Two of these hook a loading ramp onto a pickup's tailgate. Each is welded into the end of a hollow aluminium side rail, 30 mm wide with a half-round top, which is cut away 13 mm deep over its last 50 mm. From there it reaches out over the deck while the ramp slopes at 19° to 25°, or slightly less when the truck sinks on its springs; in that case the tip alone may carry 1,370 N. When the ramp is folded, nothing may stand below the rail's back, 50 mm under its top. A stock vinyl cover for 25 x 10 mm bar, 70 mm long, protects the paint. The ramp is used outdoors, and 8,000 are needed a year.

The cover and the load ask for different sections: 10 mm thick at the tip, much more at the root. I start from 25 x 16 mm flat bar in 6061-T6 and face mill the top of the outer leg to a taper, from 16 mm at the bend down to 10 mm at the tip.

With the tip alone bearing, 89 mm out, the root sees 1,370 x 89 = 122 Nm on 1,067 mm³, or 114 MPa. Beside the weld I allow 115, so 16 mm is the least that serves.

The bar is bent once by 19°, the lowest normal slope. On steeper ramps it then bears nearer the root, which shortens the lever. The bend radius of 64 mm at the middle of the bar, four thicknesses, is tight for T6 bar this thick, so trial bends must be checked for cracks. A straight 50 mm tail fills the cut in the rail, and the 68 mm outer leg takes the cover. The tip's underside ends 38 mm below the rail's top, inside the 50 mm allowed when folded.

The part in CadQuery (millimetres):

```python
"""Finger. The origin is where the bend starts, in the middle of the bar; y points down, toward the rail's back."""

import cadquery as cq

FINGER_W, FINGER_TIP_T, FINGER_ANGLE, FINGER_R = 25, 10, 19, 64
FINGER_T = 16
FINGER_LAP, FINGER_L = 50, 68
FINGER_TIP = cq.Location((0, FINGER_R, 0), (0, 0, 1), FINGER_ANGLE) * cq.Location(
    (FINGER_L, FINGER_T / 2 - FINGER_R, 0)
)


def from_tip(x, y):
    """A point given along and across the finger from its tip."""
    return (FINGER_TIP * cq.Location((x, y, 0))).toTuple()[0][:2]


result = (
    cq.Workplane("XY")
    .moveTo(-FINGER_LAP, -FINGER_T / 2)
    .lineTo(0, -FINGER_T / 2)
    .tangentArcPoint(from_tip(-FINGER_L, -FINGER_T), relative=False)
    .lineTo(*from_tip(0, -FINGER_TIP_T))  # top edge of the tip
    .lineTo(*from_tip(0, 0))
    .lineTo(*from_tip(-FINGER_L, 0))
    .tangentArcPoint((0, FINGER_T / 2), relative=False)
    .lineTo(-FINGER_LAP, FINGER_T / 2)
    .close()
    .extrude(FINGER_W / 2, both=True)
)
```
